The operator winds a small crank, 53 mm in radius, some 23 turns at a time, and this is the part held in the fingers. It turns freely on a steel shoulder screw, 8 mm in diameter and 30 mm long from the crank's face to the underside of its head; the head is 13 mm across and 5.6 mm high and must not touch the hand. The crank's end is 20 mm wide. The hand pushes with up to 80 N, often in wet gloves covered in cement, and nobody will oil it. Only 150 are wanted a year.

Acetal runs dry on steel and does not rust, so the part is its own bearing. At 150 a year it is turned from rod in two chuckings, since a mould would not pay.

The bore is 8.2 mm over a length of 29.6 mm, which leaves 0.4 mm of end play under the screw's head. Spread over the bore, 80 N presses with only 0.34 MPa.

Above that a 14 mm counterbore takes the 13 mm head. The grip is 46 mm long, so the head lies about 10 mm below its top, away from the palm. Left open upward, this pocket lets cement from the gloves drop in, set round the head and lock the grip to the screw. A bought push-in cap of polyethylene for a 14 mm hole therefore closes it once the screw is tight. The cap is ribbed, to hold in a smooth bore, and its rim lies on the grip's flat top. It reaches at most 8 mm down, which leaves 2 mm above the head, and is prised out to get at the screw.

Outside, it widens from 18 mm at the crank, within the 20 mm end, to 25 mm at 30 mm up. Wet fingers are thus kept from slipping off upward. The top edge has a 2 mm chamfer.

The model, in CadQuery:

```python
"""Grip."""

import cadquery as cq

GRIP_L, GRIP_LOW_D, GRIP_TOP_D, GRIP_SHANK = 46, 18, 25, 30

GRIP_OUTSIDE = [(GRIP_LOW_D / 2, 0), (GRIP_TOP_D / 2, GRIP_SHANK), (GRIP_TOP_D / 2, GRIP_L - 2), (GRIP_TOP_D / 2 - 2, GRIP_L)]
# The wide bore takes the screw's head, and in its top 8 mm a push-in cap that keeps cement out
GRIP_INSIDE = [(7, GRIP_L), (7, GRIP_SHANK - 0.4), (4.1, GRIP_SHANK - 0.4), (4.1, 0)]
section = GRIP_OUTSIDE + GRIP_INSIDE

result = cq.Workplane("XZ").polyline(section).close().revolve(360, (0, 0), (0, 1))
```
